- A fixed pin that keeps a sliding clamp hook on its bracket and steers it through a cam slot.
- The hook is a 5 mm painted steel plate with a slot 9 mm wide. It must slide and tilt freely, yet not come off.
- Behind it are a 5 mm steel bracket and a 1.5 mm case wall, each with a 6.2 mm hole on the pin's axis. Both can be reached from inside the case during assembly.
- The clamp screw pulls with 1 kN, 11.2 mm outside the middle of the hook's plate. That tips the hook off the bracket about a point 49 mm above the pin, so the pin holds back 1,000 x 11.2 / 49 = 230 N.
- It is never removed. Dry indoor use, 4,000 a year.

The joint is permanent but the hook must stay loose, which calls for a shoulder rivet: C10C steel, soft enough to head cold and to upset again at assembly, zinc plated.

- **Shank:** 8 mm across, for 0.5 mm of play each side in the slot. It is 5.6 mm long, 0.6 mm more than the hook's thickness.
- **Shoulder:** the tail drops to 6 mm, so the shank seats on the bracket. Setting the rivet squeezes only bracket and wall, and can't pinch the hook.
- **Head:** 15 x 2 mm. It overlaps the slot by 3 mm on each side when centred.
- **Tail:** 6.5 mm of grip takes in both bracket and wall, and it closes to a 9 mm head inside.

Pull is no problem: 230 N on the 6 mm tail is 230 / 28 = 8 MPa. The sizes come from the slot and the play.

CAD program (CadQuery, mm):

```python
"""Clamp rivet, drawn as set. Until then its tail is a plain 6 mm pin, about 12 mm long, that passes the 6.2 mm holes."""

import cadquery as cq

SHEET = 1.5
THICK = 5
CLAMP_GAP = 0.3
CLAMP_PIN = 8
CLAMP_RIVET = {"shank": (CLAMP_PIN, THICK + 2 * CLAMP_GAP), "head": (15, 2), "tail": 6, "closing": (9, 2.4), "grip": THICK + SHEET}


def shoulder_rivet(shank, head, tail, closing, grip=SHEET):
    return (
        cq.Workplane("XY")
        .circle(shank[0] / 2)
        .extrude(shank[1])
        .union(cq.Workplane("XY").circle(tail / 2).extrude(-grip))
        .union(cq.Workplane("XY", origin=(0, 0, shank[1])).circle(head[0] / 2).extrude(head[1]))
        .union(cq.Workplane("XY", origin=(0, 0, -grip)).circle(closing[0] / 2).extrude(-closing[1]))
    )


result = shoulder_rivet(**CLAMP_RIVET)
```
